A robot's skirt is a thin ABS shell, 4 mm thick and 5 kg in all, held at four points near its hem. This part ties it to the steel chassis at the two front points, left and right.

Take the chassis screw as origin, x toward the skirt, y along the robot.
- The screw is M5, driven from above, with a captive washer 15 mm wide. It goes into a thread in the flat chassis top.
- The skirt's inner face is about 72 mm away at y −30, 65 mm at y 0 and 54 mm at y +30, and nearly upright.
- Shell and chassis scatter by about 1 mm, and the shell must not be strained.
- Load: a quarter of the skirt's weight and a 50 N push.
- 400 a year; one part should serve both sides.

The joint to the skirt should be invisible from outside, so it is a bond, and ABS sheet bonds well to an ABS shell. I cut the lug on a CNC router from 10 mm sheet, with its outer edge following the skirt's curve. A laser won't do: ABS this thick melts, chars and can catch fire, and its fumes hold hydrogen cyanide, while a cutter leaves a clean, square edge for the bond. The edge gives about 62 × 10 = 620 mm² of bond; 50 N sideways and 12 N of weight put only about 0.1 MPa on it.

The lug is 60 mm wide and reaches 13 mm past the screw on the inner side. Its hole is 7.5 mm for an M5 screw, so the skirt can settle 1.25 mm any way before it is tightened; the 15 mm washer still covers the hole.

It is flat, without a countersink or step, so it can be turned over for the other side.

The part in CadQuery (millimetres):

```python
"""Skirt lug."""

import math
import cadquery as cq

DRAFT = 1.5
GLUE = 0.12
SKIRT = [(5, 249, -251, 251, 3), (45, 255, -258, 258, 3), (100, 256, -260, 260, 3), (280, 244, -248, 248, 2.85), (470, 219, -220, 220, 2.65),
         (560, 202, -200, 200, 2.55), (726, 166, -153, 153, 2.45), (864, 126, -106, 106, 2.3), (915, 109, -88, 88, 2.3)]
SKIRT_WALL = 4
CASTOR_HIGH = 70
CHASSIS_T = 5
FLOOR_Z = CASTOR_HIGH + CHASSIS_T
LUG_AT = (172, 128)
LUG_T = 10
LUG_W = 60
LUG_EDGE = 13
LUG_HOLE = 7.5


def section(half, low, high, n, lean):
    """The high half of an outline, as points and end tangents: a superellipse of power n that leans in from the seam by its draft."""
    seam = (low + high) / 2
    depth = high - seam
    drawn = lean * depth
    turns = [k * math.pi / 400 for k in range(401)]
    rise = [abs(math.sin(t)) ** (2 / n) if 0 < k < 400 else 0 for k, t in enumerate(turns)]
    fine = [cq.Vector((half - drawn * r) * math.copysign(abs(math.cos(t)) ** (2 / n), math.cos(t)), seam + depth * r, 0) for t, r in zip(turns, rise)]
    run = [0]
    for a, b in zip(fine, fine[1:]):
        run.append(run[-1] + (b - a).Length)
    points = [fine[0]]
    for k in range(1, 16):
        s = run[-1] * k / 16
        i = sum(r <= s for r in run) - 1
        points.append(fine[i] + (fine[i + 1] - fine[i]) * ((s - run[i]) / (run[i + 1] - run[i])))
    points.append(fine[-1])
    ways = [cq.Vector(-drawn, way * depth, 0).normalized() * (run[-1] / 16) for way in (1, -1)]
    return points, ways


def even(rows, count):
    """So many rows at even steps, on curves that pass through the given ones and never overshoot them."""
    steps = [math.hypot(b[0] - a[0], max(abs(v - u) for u, v in zip(a[1:4], b[1:4]))) for a, b in zip(rows, rows[1:])]
    rates = [[(v - u) / h for u, v in zip(a, b)] for a, b, h in zip(rows, rows[1:], steps)]
    slopes = [rates[0], *([2 * p * q / (p + q) if p * q > 0 else 0 for p, q in zip(a, b)] for a, b in zip(rates, rates[1:])), rates[-1]]
    out = []
    for i in range(count):
        s, k = i * sum(steps) / (count - 1), 0
        while k < len(steps) - 1 and s > steps[k]:
            s, k = s - steps[k], k + 1
        t, h = s / steps[k], steps[k]
        out.append([(1 + 2 * t) * (1 - t) ** 2 * a + t * (1 - t) ** 2 * h * p + t * t * (3 - 2 * t) * b + t * t * (t - 1) * h * q
                    for a, b, p, q in zip(rows[k], rows[k + 1], slopes[k], slopes[k + 1])])
    return out


def reach(row, way):
    """How far a row's outline stands out along a direction in its plane."""
    _, half, low, high, n = row
    power = n / (n - 1)
    return ((half * way.x) ** power + ((high - low) / 2 * way.y) ** power) ** (1 / power)


def inset(row, fine, wall):
    """The row that lies one wall further in (further out, if negative), square to the skin at its sides and on its diagonal."""
    x, half, low, high, _ = row
    near = [(f, math.sqrt(wall ** 2 - (f[0] - x) ** 2)) for f in fine if abs(f[0] - x) < abs(wall)]
    way, diagonal = math.copysign(1, wall), cq.Vector((high - low) / 2, half, 0).normalized()
    sides = [sign * min(sign * f[k] - r for f, r in near) for k, sign in ((1, way), (2, -way), (3, way))]
    corner = way * min(way * reach(f, diagonal) - r for f, r in near)
    fullness = sum(reach((x, *sides, n / 1000), diagonal) <= corner for n in range(1500, 5000))
    return x, *sides, 1.5 + fullness / 1000


def plan(rows, z, wall):
    """The outline of a skin's room at that height, laid flat."""
    fine = even(rows, 8000)
    row = inset(min(fine, key=lambda r: abs(r[0] - z)), fine, wall)
    return section(*row[1:], math.tan(math.radians(DRAFT)))


spot = LUG_AT
corner = (-LUG_EDGE, -LUG_W / 2)
size = (2 * LUG_W, LUG_W)

points, ways = plan(SKIRT, FLOOR_Z + LUG_T / 2, SKIRT_WALL + GLUE)
room = (
    cq.Workplane("XY", origin=(-spot[0], -spot[1], 0))
    .spline(points, tangents=ways, parameters=list(range(17)), scale=False)
    .close()
    .extrude(LUG_T / 2)
)
room = room.union(room.translate((0, 0, -LUG_T / 2)))
hole = cq.Workplane("XY", origin=(0, 0, -LUG_T / 2)).circle(LUG_HOLE / 2).extrude(LUG_T)

result = (
    cq.Workplane("XY")
    .box(*size, LUG_T, centered=(False, False, True))
    .edges("|Z")
    .fillet(6)
    .translate((*corner, 0))
    .intersect(room)
    .cut(hole)
)
```
